This is the rear cover of a walking robot's body. It also carries the electrics box, about 30 kg, and sometimes a technician's foot.

Datum is the body's centre, x forward, y left. The next covers start at x = −1009.5. The frame's outer corners are at (−1010, ±603), (−1094, ±603), (−1143, ±667), (−1346, ±550), (−1260, ±298) and (−1484, ±172). Panels stand close along the last sloping edge on the left and across the tail. Two more stand against the side tubes at y = ±603, back to x = −1090, and rise 12 mm above the cover.

The frame tubes take M5 at (−1129, ±379), (−1295, ±461), (−1240, ±170) and (−1464, ±90).

The box has a flat 6 mm base that lies right on the cover. Its M6 screws come from above at (−1367, ±140), (−1152, −270) and (−1152, 300). A cable duct 64 mm across passes at (−1175, 135). Nobody should have to work from underneath once the cover is on. One is needed.

With a flat box on top and no work from below, two things follow: no screw head may stand proud, and the box's screws need threads in the cover itself. Both settle the thickness.

At 5 mm, an M5 countersink 11.3 mm wide goes 2.9 mm deep and leaves about 2 mm of straight hole under it. The four M6 holes get five turns of thread, enough for a 30 kg box. Eight M5 screws hold the cover to the frame tubes.

It is one flat piece of S235, laser-cut, then drilled, countersunk and tapped. Along the tubes the outline stays 0.5 mm inside the frame's outer faces, or 10.5 mm at the two side tubes, so that it drops in beside the panels, and leaves a 1 mm seam to the next covers. Those can then come off while the box stays in place. The edges are broken by 0.3 mm, as hands will hold them.

The part in CadQuery (millimetres):

```python
"""Tail deck."""

from math import atan2, copysign, cos, degrees, dist, radians, sin
import cadquery as cq

CORNER_X, CORNER_Y, CORNER_TURN = 1275, 660, 60  # kingpins
CLEAR = {5: 5.5}  # clearance holes
TUBE = 40
WIDE = 60  # 60 x 40 tube where a swing cylinder comes out or pushes
MID_X, END_X, NECK_X, NOSE_X = 150, 1010, 1240, 1464  # cross members
SIDE_Y, END_Y, NECK_Y, NOSE_Y = 583, 440, 280, 160  # centre lines of the rails there
MOUNT_BACK = 80
MOUNT_T = 20
MOUNT_RAIL = 100
DECK_T = 5
EDGE_BREAK = 0.3
SEAM = 1  # the decks meet on the cross members, with this gap
DECK_TAPS = {"End tie": (110,), "Inner outrigger rail": (170,), "Neck member": (130, 470), "Nose member": (70, 250)}
BOX_X = -1257
DUCT_AT = (82, 135)
DUCT_D = 64
BASE_SCREWS = [(-110, -140), (-110, 140), (105, -270), (105, 300)]


def toward(point, angle, length, left=0):
    """The point so far along a heading, and so far to the left of it."""
    a = radians(angle)
    return (point[0] + length * cos(a) - left * sin(a), point[1] + length * sin(a) + left * cos(a))


def heading(a, b):
    return degrees(atan2(b[1] - a[1], b[0] - a[0]))


def crossing(a, angle_a, b, angle_b):
    """Where two lines meet, each given by a point and a heading."""
    return toward(a, angle_a, dist(a, b) * sin(radians(angle_b - heading(a, b))) / sin(radians(angle_b - angle_a)))


def rail_tip(side):
    """Where a corner outrigger's rail meets its mount plate."""
    return toward((CORNER_X, CORNER_Y), CORNER_TURN, -MOUNT_BACK, side * MOUNT_RAIL)


def mirrored(point, sides):
    return (point[0] * sides[0], point[1] * sides[1])


def rail_plan():
    """Each rail under the deck: the ends of its centre line."""
    half, inset = TUBE / 2, (WIDE - TUBE) / 2
    side, neck, nose = (MID_X + half, SIDE_Y - inset), (NECK_X + half, NECK_Y - 5), (NOSE_X, NOSE_Y)
    root = (END_X, END_Y + half)
    outer = heading(root, rail_tip(1))
    across = lambda x, y: ((x, -y), (x, y))
    return {"End cross member": across(*root), "Neck member": across(NECK_X, NECK_Y + half), "Nose member": across(NOSE_X, NOSE_Y),
            "Nose rail": (neck, nose),
            "Rear rail": (side, crossing(side, 0, toward(root, outer, 0, half), outer)),
            "Outer outrigger rail": (root, rail_tip(1)),
            "Inner outrigger rail": ((NECK_X, NECK_Y + half), rail_tip(-1))}


RAILS = rail_plan()
REAR_LEFT, REAR_RIGHT = (-1, 1), (-1, -1)
RAIL_SIDES = dict.fromkeys(("End tie", "Inner outrigger rail"), (REAR_LEFT, REAR_RIGHT))  # the others lie on the right only


def station(name, s, sides=(1, 1)):
    """The point so far along a rail, and the rail's heading."""
    a, b = (mirrored(end, sides) for end in RAILS[name])
    return toward(a, heading(a, b), s), heading(a, b)


def stay_plan(first, s, second, t):
    """A stay is mitred to the two flanks that face each other."""
    def flank(at, way, other):
        return toward(at, way, 0, copysign(TUBE / 2, sin(radians(heading(at, other) - way))))
    (a, way_a), (b, way_b) = station(first, s), station(second, t)
    return flank(a, way_a, b), flank(b, way_b, a)


RAILS["End tie"] = stay_plan("End cross member", 887, "Inner outrigger rail", 25)


def deck_outline():
    """It follows the rails, just inside the panels, and covers the mount plates."""
    def line(name, side=1):
        a, b = RAILS[name]
        return toward(a, heading(a, b), 0, side * (TUBE - SEAM) / 2), heading(a, b)

    lines = [((END_X + SEAM / 2, 0), 90), line("Rear rail"), line("Outer outrigger rail"),
             (toward((CORNER_X, CORNER_Y), CORNER_TURN, MOUNT_T - MOUNT_BACK), CORNER_TURN + 90),
             line("Inner outrigger rail", -1), line("Nose rail"), line("Nose member", -1)]
    rear = [crossing(*a, *b) for a, b in zip(lines, lines[1:])]
    return [mirrored(p, REAR_LEFT) for p in rear] + [mirrored(p, REAR_RIGHT) for p in rear[::-1]]


SINK_D = 11.3  # ISO 10642 M5
DECK_SCREWS = [station(rail, s, sides)[0] for rail, row in DECK_TAPS.items() for sides in RAIL_SIDES.get(rail, (REAR_RIGHT,)) for s in row]
DUCT = (BOX_X + DUCT_AT[0], DUCT_AT[1])

result = (
    cq.Workplane("XY")
    .polyline(deck_outline())
    .close()
    .extrude(DECK_T)
    .faces("|Z")
    .edges()
    .chamfer(EDGE_BREAK)
    .faces(">Z")
    .workplane(origin=(0, 0, 0))
    .pushPoints([(BOX_X + x, y) for x, y in BASE_SCREWS])  # the tapped holes for the end box
    .hole(6)
    .pushPoints([DUCT])
    .hole(DUCT_D)
    .pushPoints(DECK_SCREWS)
    .cskHole(CLEAR[5], SINK_D, 90)
)
```
